Each eye of a toddler's light-up robot is covered by a clear window that a child will poke, lick and drop from 850 mm, and that must never come out as a small part. From the eye's rim, going back along its axis, the head has a round 24 mm opening, cut at 13° sideways to that axis, then at 1.2 mm a rear-facing seat 26.4 mm across; at 2.4 mm a mirror follows, with a 25.8 mm flange pressed forward and a 20.6 mm spigot 0.7 mm high, and a 10 mm lit pupil ends 0.6 mm behind the rim. The yearly need is 200,000, and the light should look lively from the front.

A window that enters from inside can't be pulled out through the face. So the lens has a 25.8 mm flange, 1.2 mm thick, behind the 24 mm opening. When centred, it overlaps by 0.9 mm above and below, and by about 0.5 mm at the narrowest side, because the opening runs at an angle. It fills the space between seat and mirror, and the pressed mirror holds it there. The flange is also bonded to the seat, out of sight, which keeps the lens centred.

Polycarbonate is clear and takes knocks that would crack a brittle plastic. It is moulded in a polished two-plate tool, with the gate on the flange, where no one sees the mark.

In front, a 23.4 mm body fills the opening with 0.3 mm to spare above and below and domes 3.2 mm beyond the rim, 1.6 mm thick at the middle. The hollow behind it clears the pupil by more than 1 mm. A 20.8 mm bore takes the mirror's spigot, which centres the two. Three stepped ridges round the inside bend the light into rings.

CAD program (CadQuery, mm):

```python
"""Eye lens."""

import cadquery as cq

EYE_D = 24
LENS_SEAT, LENS_FLANGE, LENS_FLANGE_D, LENS_BORE, LENS_RISE = -1.2, 1.2, 25.8, 20.8, 3.2  # along the eye's axis
LENS_RIDGES, RIDGE_PITCH = 3, 1.3

r, bore, back = EYE_D / 2 - 0.3, LENS_BORE / 2, LENS_SEAT - LENS_FLANGE
ridges = [p for k in range(LENS_RIDGES) for p in ((bore - k * RIDGE_PITCH, -0.5 + 0.55 * k), (bore - (k + 1) * RIDGE_PITCH + 0.1, -0.9 + 0.55 * k))]
inner = bore - LENS_RIDGES * RIDGE_PITCH


def dome_radius(half_width, height):
    """Radius of a spherical cap centred on the eye's axis."""
    return (half_width**2 + height**2) / (2 * height)


result = (
    cq.Workplane("XZ")
    .moveTo(0, LENS_RISE)
    .radiusArc((r, 0.1), dome_radius(r, LENS_RISE - 0.1))
    .polyline(
        [(r, LENS_SEAT), (LENS_FLANGE_D / 2, LENS_SEAT), (LENS_FLANGE_D / 2, back), (bore, back), *ridges, (inner, 0.7)],
        includeCurrent=True,
    )
    .radiusArc((0, LENS_RISE - 1.6), -dome_radius(inner, LENS_RISE - 1.6 - 0.7))
    .close()
    .revolve(360, (0, 0), (0, 1))
)
```
